This member carries a whole underwater vehicle when a crane lifts it out of the sea. It lies crosswise under two plastic shelves.

1. The hook's post, a 12 mm steel plate, passes round it at mid-length and pulls up with 7.85 kN. The hook may sit up to 125 mm fore or aft of the member's axis.
2. At each end it meets a steel plate; the inner faces of these are 764 mm apart. They carry the load on into the frame.
3. The shelves rest on its top. M10 screws come up from below, through it and the shelves, into the floats. They stand on its centreline, 205 and 345 mm to each side of the middle.
4. It is lowered to 600 m, where the sea may not crush it, and it must drain on the way up.
5. Twelve are needed a year.

The hook bends the beam and, when it sits off the axis, twists it. A closed box section resists both, so I saw it from 316 box, 50 x 50 x 4 mm, which also welds well to the plates and stands seawater.

Bending at the middle is 7.85 × 0.764 / 4 = 1.5 kN·m. With a section modulus of about 9,500 mm³ that is 158 MPa, against about 205 MPa yield. A 40 mm box of the same wall and corners would reach about 270 MPa. The twist, 490 N·m in each half, adds 29 MPa of shear.

It is 764 mm long, to meet both end plates. Four 11 mm holes go through top and bottom for the M10 screws. They lie away from the middle, where the bending is less. Two 10 mm holes in the bottom wall, 260 mm from the middle, let the sea in on the way down and out on the way up.

The model, in CadQuery:

```python
"""Lift beam. It runs along z, with the origin at its middle and its top toward +y."""

import cadquery as cq

SIDES = (-1, 1)  # the two ways from the middle
CLEAR = {3: 3.4, 4: 4.5, 5: 5.5, 6: 6.6, 8: 9, 10: 11, 12: 13}
HALF_WIDTH = 410
FRAME_T = 20
INSIDE = HALF_WIDTH - FRAME_T
DECK_BOLTS = (205, 345)
LIFT_BEAM = (50, 50, 4, 8)
LIFT_END_T = 8


def rounded_bar(w, h, r, length):
    bar = cq.Workplane("XY").box(w, h, length)
    return bar.edges("|Z").fillet(r) if r > 0 else bar


def box_section(w, h, wall, r, length):
    return rounded_bar(w, h, r, length).cut(rounded_bar(w - 2 * wall, h - 2 * wall, r - wall, length))


p = box_section(*LIFT_BEAM, 2 * (INSIDE - LIFT_END_T))

drains = (
    cq.Workplane("XZ")
    .pushPoints([(0, s * 2 * INSIDE / 3) for s in SIDES])
    .circle(10 / 2)
    .extrude(LIFT_BEAM[1] / 2)
)
p = p.cut(drains)  # it floods and drains

bolts = (
    cq.Workplane("XZ", origin=(0, LIFT_BEAM[1] / 2, 0))
    .pushPoints([(0, s * y) for y in DECK_BOLTS for s in SIDES])
    .circle(CLEAR[10] / 2)
    .extrude(LIFT_BEAM[1])
)
p = p.cut(bolts)

result = p
```
